- Rear cover of a robot joint, over its drive electronics.
- Datum: where the barrel's axis meets the barrel's end plane. That plane slants by 14°.
- Barrel: 184 mm outside, 5 mm wall.
- A soft foam gasket lies on the barrel's end and should be squeezed to 2.6 mm.
- Six M4 pillars on a 163 mm circle, the first at 30° from the high side, end 30.5 mm above the datum. Their M4 x 10 screws have an O-ring under the head.
- Board and leads reach about 45 mm above the datum within 60 mm of the axis, and about 30 mm at 75 mm from it.
- People may lean on it or be touched by it, so no sharp edges.
- Hose cleaning; removed for service.
- 1000 needed a year.

With 1000 a year and a domed shape full of bosses, moulding pays. PC-ABS is tough enough for knocks. The wall is 2.5 mm with 1° of draft, and the crown stands 54 mm above the datum, clear of the leads. A 14 mm radius rounds the rim.

Six screws pull on the pillars, not on the barrel, so the pillars' height sets the gasket's squeeze. The heads sit in sunk wells on a 2 mm floor. Left sharp, the wells' mouths would have a lip of only about 50° on the outer side, where people can touch it, so each mouth has a 1 mm radius. Ribs tie their bosses to the side wall.

The gasket cannot centre the cap. Six thin ribs therefore run down the wall and reach 2.8 mm (high side) to 4 mm (low side) into the barrel, with 0.5 mm of play. They are 1 mm thick at the tip, and meet the wall with a radius of only 0.6 mm, as a thick root would show as a sink mark outside. Their draft still thickens them upward, to 2.2 mm under the crown on the low side. The usual limit on a 2.5 mm wall is about 1.5 mm, so sink marks will show there. The mould gets a fine matt texture outside, all that 1° of draft allows, which makes them less plain but doesn't hide them. They cost only looks, of which the brief asks nothing.

CAD program (CadQuery, mm):

```python
"""Large cap. z runs along the barrel's axis; the brief's datum lies at z = 158, and the high side of the barrel's end toward +x."""

import math
import cadquery as cq

CLEARANCE = {2.5: 2.9, 3: 3.4, 4: 4.5, 5: 5.5, 6: 6.6, 8: 9, 10: 11}
HEAD = {2.5: 4.5, 3: 5.5, 4: 7, 5: 8.5, 6: 10, 8: 13, 10: 16}  # ISO 4762
SEAM_SLANT = 14  # the cap's seam rises toward the stub
CAP_WALL = 2.5
CAP_DRAFT = 1
CAP_TONGUE, CAP_TONGUE_DEPTH, CAP_TONGUE_LENGTH, CAP_TONGUE_PLAY = 1, 4, 4, 0.5  # ribs that centre cap and gasket in the barrel
CAP_TONGUE_ANGLES = (16, 72, 165)  # on each side, clear of the pillars and the leads
CAP_ROOT = CAP_WALL / 4  # radius where these ribs meet the wall; a larger one would sink the face outside
CAP_MOUTH = 1  # radius round the mouths of the screws' wells, whose outer lip would else be a sharp 50 degrees
GASKET, GASKET_FITTED = 4, 2.6  # the caps' gaskets of closed-cell silicone foam

# The large joint. z runs along its axis, from the output's mating face to the cap; x points to the housing's stub.
barrel, stub_axis, seam_height = 184, 111, 47
cap_edge, cap_crown = (91, 14), (52, 101, 150)
cap_screws, cap_screw, cap_circle = 6, 4, 163
wall, ledge, cap_pillar, cap_rib = 5, 9, 95, 2
flange, spline_width, ring_width, hat, carrier, cup_flange = 14, 19, 34, 4, 4, 9
z_ring = flange + spline_width
z_hat = z_ring + 0.5 + ring_width
z_carrier = z_hat + hat
z_cup = z_carrier + carrier
z_ledge = z_cup + cup_flange
z_room = z_ledge + ledge
z_cap_boss = z_room + cap_pillar


def seam_plane():
    slant = math.radians(SEAM_SLANT)
    return cq.Plane(origin=(0, 0, stub_axis + seam_height), xDir=(math.cos(slant), 0, math.sin(slant)), normal=(-math.sin(slant), 0, math.cos(slant)))


def cap_skin(wall=0):
    """The cap's outer body, or with a wall the room inside it, before the seam cuts it."""
    low = seam_height - barrel / 2 * math.tan(math.radians(SEAM_SLANT)) - 2
    (edge, edge_blend), (crown_radius, crown, crown_blend) = cap_edge, cap_crown
    top_radius = barrel / 2 - (edge - low) * math.tan(math.radians(CAP_DRAFT))
    slope = math.atan2(crown - edge, top_radius - crown_radius)
    edge_point = (top_radius - wall, edge - wall * math.tan(math.pi / 4 - slope / 2))
    crown_point = (crown_radius - wall * math.tan(slope / 2), crown - wall)
    profile = (
        cq.Sketch()
        .polygon([(0, low), (barrel / 2 - wall, low), edge_point, crown_point, (0, crown - wall), (0, low)])
        .vertices(cq.selectors.NearestToPointSelector((*edge_point, 0)))
        .fillet(edge_blend - wall)
        .reset()
        .vertices(cq.selectors.NearestToPointSelector((*crown_point, 0)))
        .fillet(crown_blend - wall)
        .reset()
    )
    return cq.Workplane("XZ", origin=(0, 0, stub_axis)).placeSketch(profile).revolve(360, (0, 0, 0), (0, 1, 0))


def cap_wells():
    """The sunk seats of the cap's screws, and their holes."""
    hole, seat, mouth = CLEARANCE[cap_screw] / 2, HEAD[cap_screw] / 2 + 0.4, HEAD[cap_screw] / 2 + 1.1
    well = (
        cq.Workplane("XZ")
        .polyline([(0, -2), (hole, -2), (hole, 0), (seat, 0), (mouth, 40), (0, 40)])
        .close()
        .revolve(360, (0, 0, 0), (0, 1, 0))
        .val()
    )
    return (
        cq.Workplane("XY", origin=(0, 0, z_cap_boss + 2))
        .polarArray(cap_circle / 2, 180 / cap_screws, 360, cap_screws, rotate=False)
        .eachpoint(lambda place: well.moved(place))
    )


def cap_tongues():
    """Six ribs down the side wall, whose ends pass through the gasket into the barrel."""
    reach, tongues = barrel / 2 - wall - CAP_TONGUE_PLAY, cq.Workplane()
    skin = cap_skin(CAP_WALL / 2).rotate((0, 0, 0), (0, 0, 1), 90)
    for angle in [side * a for a in CAP_TONGUE_ANGLES for side in (-1, 1)]:
        rim = stub_axis + seam_height + barrel / 2 * math.cos(math.radians(angle)) * math.tan(math.radians(SEAM_SLANT))
        tip, root, top, back = rim - CAP_TONGUE_LENGTH, rim + GASKET + 2, stub_axis + cap_crown[1], reach - CAP_TONGUE_DEPTH
        spread = (top - tip) * math.tan(math.radians(CAP_DRAFT / 2))
        drafted = (
            cq.Workplane("YZ")
            .polyline([(-CAP_TONGUE / 2, tip), (CAP_TONGUE / 2, tip), (CAP_TONGUE / 2 + spread, top), (-CAP_TONGUE / 2 - spread, top)])
            .close()
            .extrude(barrel)
        )
        rib = (
            cq.Workplane("XZ")
            .polyline([(back, tip), (reach - 1, tip), (reach - 0.1, tip + 1.5), (reach, root), (barrel / 2, root), (barrel / 2, top), (back - spread, top)])
            .close()
            .extrude(CAP_TONGUE + spread, both=True)
            .intersect(drafted)
            .intersect(skin)
        )
        tongues = tongues.union(rib.rotate((0, 0, 0), (0, 0, 1), angle))
    return tongues


def cap_room(tongues):
    skin, seam = cap_skin(CAP_WALL), seam_plane()
    outlines = cq.Compound.makeCompound(skin.edges().vals() + tongues.edges().vals())

    def at_root(edge):
        """Whether a tongue meets the wall in this edge, above the seam."""
        middle = edge.positionAt(0.5)
        return seam.toLocalCoords(middle).z > 0 and cq.Vertex.makeVertex(*middle.toTuple()).distance(outlines) > 0.01

    room = skin.cut(tongues).edges().filter(at_root).fillet(CAP_ROOT)
    # bosses, ribbed to the side wall
    floor = cq.Workplane("XY", origin=(0, 0, z_cap_boss))
    bosses = (
        floor.polarArray(cap_circle / 2, 180 / cap_screws, 360, cap_screws)
        .circle(HEAD[cap_screw] / 2 + 2)
        .extrude(40, taper=-CAP_DRAFT)
    )
    ribs = (
        floor.polarArray(cap_circle / 2 + 10, 180 / cap_screws, 360, cap_screws)
        .rect(20, cap_rib)
        .extrude(40, taper=-CAP_DRAFT)
    )
    return room.cut(bosses).cut(ribs)


tongues = cap_tongues()
above_seam = cq.Workplane(seam_plane()).workplane(offset=GASKET_FITTED).rect(300, 300).extrude(150)

result = (
    cap_skin()
    .cut(cap_wells())
    .edges("%BSPLINE")  # at this stage only the wells' mouths are free curves
    .fillet(CAP_MOUTH)
    .intersect(above_seam)
    .union(tongues)
    .cut(cap_room(tongues))
)
```
